Each front motor of a quadcopter hangs on one of these, held at the body between two flat plates. Left and right are both needed, 4,000 a year in all, and cost matters.

From the body's centre, in mm, for the left side with the nose toward -y:
- Motor axis at (123, -88). Its foot is 25 across with four M3 threads on a 19 circle, on the diagonals to the line of the arm.
- A screw head 4.8 wide reaches 0.2 below the foot on the axis.
- M3 body screws at (28, -33.2) and (15.25, -15.25). The plates' edge is at x 33.5.
- The other arms fill the other three quadrants, up to the centre lines.
- Three motor leads, 7.1 wide together, run along the top.
- Thrust is 20 N upward, and the motor should rise no more than 2.
- Pick-up load at the motor: 33 N.

A flat part without handed features can be turned over for the other side, so one routed shape serves both. The material is 6 mm phenolic laminate, which is cheap.

The beam is 10.5 mm wide, which carries the leads. It widens toward the body, leaving about 10.3 mm beside the outer screw hole. There the pick-up gives 33 N x 110 mm / 62 mm³ = 59 MPa, against about 100 MPa.

Stiffness falls short. Over 103 mm free length, 20 N lifts the motor 20 x 103³ / (3 x 7,000 x 189) = 5.5 mm. The 2 mm limit is missed, and **arms of this sheet must not be flown**. Carbon-epoxy of the same thickness, at about 55 GPa, would rise 0.7 mm.

The root reaches to 0.05 mm from both centre lines, so the four arms lie 0.1 mm apart. The motor pad has an 8 mm hole for the screw head, and its sides are waisted between the motor's screws.

The part in build123d (millimetres):

```python
"""Front arm, as it lies on the left. The origin is on the motor's axis at the arm's underside; x points outward along the arm, and z up."""

import math
from build123d import *

M3_CLEAR = 3.2
ARM_T = 6
STACK = 30.5  # the standard 30.5 mm board pattern
FRONT = ((123, -88), -30)
ARM_HALF, ROOT_HALF, ROOT_GAP, OUTER_SCREW_X = 5.25, 7, 0.05, 28
MOTOR_PCD, MOTOR_RELIEF = 19, 8  # the standard 19 mm motor foot, 4 x M3


def polar(r, degrees):
    return r * math.cos(math.radians(degrees)), r * math.sin(math.radians(degrees))


def outline(corners):
    """A flat shape through corners (x, y, radius)."""
    with BuildSketch(mode=Mode.PRIVATE) as shape:
        with BuildLine():
            Polyline([c[:2] for c in corners], close=True)
        make_face()
        for x, y, r in corners:
            if r:
                fillet(shape.vertices().sort_by_distance((x, y, 0))[0], r)
    face = shape.face()
    return face if face.normal_at().Z > 0 else -face


def arm_place(arm, side=1, z=0):
    """The motor's axis on an arm, with x pointing outward."""
    (x, y), sweep = arm
    return Location((side * x, y, z), (0, 0, sweep if side > 0 else 180 - sweep))


def on_arm(arm, x, y):
    """A point of the frame in the arm's own coordinates."""
    p = (arm_place(arm).inverse() * Pos(x, y)).position
    return p.X, p.Y


def arm_y(arm, x, aside=0):
    """Where a line along the arm, so far aft of its middle, passes x."""
    (mx, my), sweep = arm
    return my + (x - mx) * math.tan(math.radians(sweep)) + aside / math.cos(math.radians(sweep))


MOTOR_SPOTS = [polar(MOTOR_PCD / 2, 45 + 90 * k) for k in range(4)]


def arm_blank(arm, root):
    """Motor pad, beam and root. The root's corners are given in the frame, from the aft edge round to the forward one."""
    neck = on_arm(arm, OUTER_SCREW_X, arm_y(arm, OUTER_SCREW_X))[0] + 8
    half = [(10, 14.3, 6), (0, 10.6, 7), (-8, 13, 6), (-19, ARM_HALF, 14), (neck, ARM_HALF, 20), (neck - 9, ROOT_HALF, 12)]
    corners = [(18.5, 0, 9), *half, *[(*on_arm(arm, x, y), r) for x, y, r in root], *[(x, -y, r) for x, y, r in reversed(half)]]
    screws = [on_arm(arm, OUTER_SCREW_X, arm_y(arm, OUTER_SCREW_X)), on_arm(arm, STACK / 2, math.copysign(STACK / 2, arm[1]))]
    with BuildPart() as blank:
        extrude(outline(corners), ARM_T)
        with BuildSketch():
            with Locations(MOTOR_SPOTS + screws):
                Circle(M3_CLEAR / 2)
            Circle(MOTOR_RELIEF / 2)
        extrude(amount=ARM_T, mode=Mode.SUBTRACT)
    return blank.part


gap = ROOT_GAP

result = arm_blank(FRONT, [(22, arm_y(FRONT, 22, ROOT_HALF), 4), (21, -12, 5), (11, -gap, 2), (5, -gap, 1), (gap, -5, 1), (gap, arm_y(FRONT, gap, -ROOT_HALF), 1)])
```
